A robot's head nods on top of this post, which stands on its four shoulder plates. Take z from the plates' top edge, x from the centreline, and y backward from the front plates' front face. The back plates' faces lie at y = 47 and 53. Front plates take 3.9 mm screws at x = ±34, z = -25 and -8; back plates have holes for the same screws at x = ±32 and ±44, z = -9. The nod axis runs along x at y = -3.5, z = 127, on two 8 mm pins locked by M3 cross screws; the head's yoke has 35 mm between its cheeks and nods 20 degrees each way. A potentiometer on the yoke reads the nod from a flat on one pin, which lies parallel to its cross screw and faces backward, 45 degrees down; the screws therefore come in from the front, 45 degrees below level. A drive screw ends at y = 26.5, z = 1, and its two rods rise beside it at y = 19.5 to 33.5, outside x = ±25. A cable loom with its plugs needs a 15 mm way up the middle. The head may be pushed with 100 N, 100 mm above the nod axis. Forty a year.

A push on the head bends the post most at its foot, so I spread the foot over all four plates. Tabs lie on the front plates, and a saddle reaches back over the drive screw to the rear ones. The plates then take the load edgewise. The saddle's bridge is only 38 mm wide, to pass between the rods, and its underside clears the screw's end by 3 mm.

The column is 34 mm across with a 15 mm bore. Twelve shallow flutes leave about 31 mm of full section. Near the foot, 100 N on a lever of 0.2 m gives 20 N m, or 7 MPa in nylon that breaks near 48. How far the head sways is to be tested.

At the top a cross boss is 34.4 mm wide, so the yoke runs with 0.3 mm a side. The two pins stop short of the middle, and the bore widens upward there, so the loom passes between them and can bend with the nod.

One nylon powder print joins these shapes; the pin seats are reamed.

CAD program (build123d, mm):

```python
"""Neck column. Its foot is a saddle on all four shoulder plates, which take a push on the head edgewise.
Here z is the height above the floor: the plates' top edge is at z = 1515, and the front plates' front face at y = 13.5."""

import math
from build123d import *

ADD = Mode.ADD
CUT = Mode.SUBTRACT
X, Y, Z = Vector(1, 0, 0), Vector(0, 1, 0), Vector(0, 0, 1)
LEAD_IN = 0.5
HEAVY = (3.9, 16)
PIN_D = 8
PIN_FLAT = (1, 6)
KEY_SEAT = 8.5
KEYED_PINS = {"Hinge": (60, 27.5), "Neck": (24, 4.5)}  # length, and the tapped cross hole's distance from the plain end
CHEEK = 20.5
PLATE_T = 6
FRAME_Y = 40
FRONT_Y, BACK_Y = FRAME_Y - CHEEK - PLATE_T, FRAME_Y + CHEEK + PLATE_T
PLATE_TOP = 1515
NECK_Y = 10
NECK_D = 34
NOD_Z = 1642
SADDLE_HALF, SADDLE_TAB = 19, 10  # the column's foot reaches over the nod screw to the back plates


def across(axis, at):
    """The sketch plane square to an axis. Its coordinates are (y, z) for x, (x, z) for y and (x, y) for z."""
    return {"x": Plane.YZ.offset(at), "y": Plane.XZ.offset(-at), "z": Plane.XY.offset(at)}[axis]


def push(sketch, axis, start, end, mode):
    extrude(sketch.sketch, amount=(start - end) if axis == "y" else (end - start), dir=across(axis, 0).z_dir, mode=mode)


def block(x0, x1, y0, y1, z0, z1, mode=ADD):
    with Locations(((x0 + x1) / 2, (y0 + y1) / 2, (z0 + z1) / 2)):
        Box(abs(x1 - x0), abs(y1 - y0), abs(z1 - z0), mode=mode)


def boss(axis, spots, d, start, end, mode=ADD):
    with BuildSketch(across(axis, start)) as sketch:
        with Locations(*spots):
            Circle(d / 2)
    push(sketch, axis, start, end, mode)


def bore(axis, spots, d, start, end):
    boss(axis, spots, d, start, end, CUT)


def slab(axis, outline, start, end, r=0, mode=ADD):
    """An extruded polygon, its corners rounded by r."""
    area = sum(a[0] * b[1] - a[1] * b[0] for a, b in zip(outline, [*outline[1:], outline[0]]))
    with BuildSketch(across(axis, start)) as sketch:
        Polygon(*(outline if area > 0 else outline[::-1]), align=None)
        if r:
            fillet(sketch.vertices(), r)
    push(sketch, axis, start, end, mode)


def turned(profile, at=Location(), mode=ADD):
    """A profile of (radius, z) revolved about the z axis of at."""
    with BuildPart(mode=Mode.PRIVATE) as round_body:
        with BuildSketch(Plane.XZ):
            Polygon(*profile, align=None)
        revolve(axis=Axis.Z)
    add(round_body.part.moved(at), mode=mode)


def seat(d, floor, mouth, at=Location()):
    """A bore along z with a lead-in at its mouth."""
    lead = math.copysign(LEAD_IN, mouth - floor)
    turned([(0, floor), (d / 2, floor), (d / 2, mouth - lead), (d / 2 + LEAD_IN, mouth), (0, mouth)], at, CUT)


def both(spots):
    """Spots and their mirror images; a half outline becomes a whole one."""
    return [*spots, *[(-s[0], *s[1:]) for s in spots[::-1] if s[0]]]


def polar(r, angle, about=(0, 0)):
    return about[0] + r * math.cos(math.radians(angle)), about[1] + r * math.sin(math.radians(angle))


def facing(point, way):
    """A place at point whose z axis looks along way."""
    return Plane(point, z_dir=way).location


def pattern(size, way, points):
    return [(size, Vector(p), way) for p in points]


def pilots(screws):
    for (d, length), point, way in screws:
        add(Solid.make_cylinder(round(0.79 * d, 1) / 2, length + 1, Plane(point, z_dir=-way)), mode=CUT)


def clearances(screws, sunk=0):
    """Clearance holes, and counterbores as deep as sunk over the heads."""
    for (d, length), point, way in screws:
        head = [(d + 0.6, 0), (d + 0.6, sunk), (0, sunk)] if sunk else [(0, 1)]
        turned([(0, -length), (d / 2 + 0.2, -length), (d / 2 + 0.2, 0 if sunk else 1), *head], facing(point, way), CUT)


def frame(origin, y_dir, z_dir):
    return Plane(origin, x_dir=y_dir.cross(z_dir), z_dir=z_dir).location


def pin_place(kind, pot, span=(0, 0)):
    """A keyed pin in its link: at mid travel its flat holds the potentiometer in the middle of its track."""
    return pot * Rot(0, 0, sum(span) / 2) * Pos(0, 0, PIN_FLAT[1] - KEYED_PINS[kind][0])


def key_screw(kind, way):
    """The head of the screw that draws a keyed pin against its seat, about the pin."""
    return facing(way * KEY_SEAT + Z * KEYED_PINS[kind][1], way)


def key_hole(place):
    turned([(0, -KEY_SEAT), (1.7, -KEY_SEAT), (1.7, 0), (3.2, 0), (3.2, 15), (0, 15)], place, CUT)


NOD_POT = frame((26, NECK_Y, NOD_Z), Vector(0, 1, -1).normalized(), X)
NOD_PIN = pin_place("Neck", NOD_POT)
SADDLE_SCREWS = pattern(HEAVY, Y, both([(32, BACK_Y, 1506), (44, BACK_Y, 1506)]))
COLUMN_SCREWS = pattern(HEAVY, -Y, both([(34, FRONT_Y - 8, 1490), (34, FRONT_Y - 8, 1507)]))

r, back = NECK_D / 2, BACK_Y - PLATE_T
with BuildPart() as column:
    turned([(0, 1516), (r + 3, 1516), (r + 3, 1528), (r, 1532), (r, 1630), (12, 1640), (0, 1640)], Pos(0, NECK_Y, 0))
    bore("z", [polar(r + 1.2, 15 + 30 * k, (0, NECK_Y)) for k in range(12)], 5, 1540, 1626)
    boss("x", [(NECK_Y, NOD_Z)], 25, -r - 0.2, r + 0.2)
    for side in (1, -1):
        slab("y", [(side * x, z) for x, z in ((13, 1530), (13, 1500), (26, 1483), (42, 1483), (42, 1514), (20, 1530))], FRONT_Y - 8, FRONT_Y)
    slab("x", [(NECK_Y, 1519), (BACK_Y, 1519), (BACK_Y, 1530), (NECK_Y + r, 1539), (NECK_Y, 1539)], -SADDLE_HALF, SADDLE_HALF)
    slab("y", both([(SADDLE_HALF, 1530), (50, 1520), (50, PLATE_TOP)]), back - SADDLE_TAB, BACK_Y)
    for side in (1, -1):
        block(side * 24, side * 50, back - SADDLE_TAB, back, 1499, PLATE_TOP)
    bore("z", [(0, NECK_Y)], 15, 1516, 1660)
    slab("x", [(NECK_Y - 6, NOD_Z), (NECK_Y + 6, NOD_Z), (NECK_Y + 12, NOD_Z + 14), (NECK_Y - 12, NOD_Z + 14)], -5, 5, mode=CUT)
    key = NOD_PIN * key_screw("Neck", X)
    for way, place in ((X, key), (-X, Pos(-2 * key.position.X, 0, 0) * key)):
        seat(PIN_D, 0, r + 0.2, facing((0, NECK_Y, NOD_Z), way))
        key_hole(place)
    clearances(COLUMN_SCREWS)
    pilots(SADDLE_SCREWS)

result = column.part
```
